- Sits on a retracting cable, 2 m from its free end. It stops the cable at the reel's mouth and softens the blow.
- Cable: 8 mm PVC, running through the part.
- Mouth: two rollers with a waist radius of 12.5 mm, their axes 40 mm apart. The part meets both at the end of each rewind and is then held there with 23 N.
- Clamp: a pair of hard jaws bolted round the cable takes the pull and has to be housed in this part. Together they measure 10 mm along the cable, 24 mm across and 17 mm high, with 2.5 mm corners. They go in from the side, along their height.
- Users take hold of it, and the cable hangs and bends just outside it.
- Indoors, dusty, 0 to 40 °C. 20,000 a year.

A ball meets the two rollers the same way however the cable has twisted. The gap between the rollers is 15 mm, and a 42 mm ball can't enter it. EPDM rubber takes the blow. The jaws sit near the ball's middle, which leaves about 18 mm of rubber along the cable between them and the ball's roller side.

Their pocket is open on one side of the ball. It is 9.5 x 23.5 mm, 0.5 mm smaller than the jaws each way, so the rubber grips them. The bore is 7.8 mm, a light squeeze on the cable.

On the outer side a neck, about 16 mm thick, reaches 32 mm from the ball's centre and supports the cable where it starts to bend. Three low rings run round the ball. The part is pressed in a mould that parts at the ball's equator, with a slide for the pocket.

The part in CadQuery (millimetres):

```python
"""Stopper. A rubber ball with a neck. It is the buffer between the rollers and the jaws that clamp the cable."""

from math import asin, cos, degrees, radians, sin
import cadquery as cq


def polar(r, angle, origin=(0, 0)):
    return origin[0] + r * cos(radians(angle)), origin[1] + r * sin(radians(angle))


CABLE_D = 8
BALL_R, BALL_RINGS, NECK_D, NECK_END = 21, (8, -3, -14), 16.5, 32
JAW_SIZE = (10, 24, 8.5)
JAW_AT = 2.5
POCKET_GRIP = 0.5  # the rubber pocket is so much smaller than the jaws


def stopper_pocket():
    length, width, high = JAW_SIZE
    return (
        cq.Workplane("YZ", origin=(-high, 0, JAW_AT))
        .rect(width - POCKET_GRIP, length - POCKET_GRIP)
        .extrude(4 * BALL_R)
        .edges("|X")
        .fillet(2.5)
    )


profile = (
    cq.Sketch()
    .circle(BALL_R)
    .push([polar(BALL_R - 0.8, degrees(asin(z / BALL_R))) for z in BALL_RINGS])
    .circle(1.05)
    .reset()
    .polygon([(0, 0), (NECK_D / 2 + 0.3, 0), (NECK_D / 2 - 0.3, NECK_END), (0, NECK_END), (0, 0)])
    .clean()
    .push([(CABLE_D / 2 - 0.1 + BALL_R / 2, 0)])
    .rect(BALL_R, 3 * NECK_END, mode="i")
    .reset()
)

result = (
    cq.Workplane("XZ")
    .placeSketch(profile)
    .revolve(360, (0, 0, 0), (0, 1, 0))
    .faces(">Z")
    .edges(cq.selectors.RadiusNthSelector(-1))
    .fillet(1)
    .cut(stopper_pocket())
)
```
